Something has to keep a rubber lip seal on the end of an air piston. The piston runs in an 18 mm bore. Its seal sits on a 13 mm diameter that ends in a step, and from that step an 8 mm spigot sticks out 2.8 mm. Your part goes over the spigot and rests on the step. A bought push-on ring, 14 mm across and 0.8 mm high, then grips the spigot and holds it. The seal's lips face your part, and air at up to 0.6 MPa must reach them freely. At one end of the stroke the spigot's end hits a stop 8.6 mm across, standing 1.25 mm off the axis, and nothing else may take that blow. The only load is the seal's friction, some newtons. We need 80,000 a year.

The blow at the stop decides the height. The disc is 2 mm thick on a 2.8 mm spigot, so the spigot stands 0.8 mm proud and takes the stop alone.

The push-on ring has to fit in that height too. It sits in a recess 14.5 mm across and 0.8 deep, flush with the disc's face, on a floor of 1.2 mm. That is plenty for a few newtons.

The outside is 17.2 mm. It covers most of the seal's width, yet leaves 0.4 mm all round in the bore for air to reach the lips. The 8.2 mm hole slides over the spigot by hand.

All of it is round and can be cut from one side, so it is turned and parted off 6061 bar in a single holding, with no tool to pay for. Tumbling then takes off the burrs that could nick the rubber. The front edge has a 0.3 mm chamfer.

The model, in build123d:

```python
"""Seal retainer."""

from build123d import *

EDGE = 0.3  # chamfer on the front outer edge
KEEPER_D, KEEPER_BORE, KEEPER_T, KEEPER_RECESS_D, KEEPER_FLOOR = 17.2, 8.2, 2, 14.5, 1.2
UP = (Align.CENTER, Align.CENTER, Align.MIN)

with BuildPart() as keeper:
    Cylinder(KEEPER_D / 2, KEEPER_T, align=UP)
    chamfer(keeper.edges().sort_by(Axis.Z)[-1], EDGE)
    with Locations((0, 0, KEEPER_T)):
        CounterBoreHole(KEEPER_BORE / 2, KEEPER_RECESS_D / 2, KEEPER_T - KEEPER_FLOOR)

result = keeper.part
```
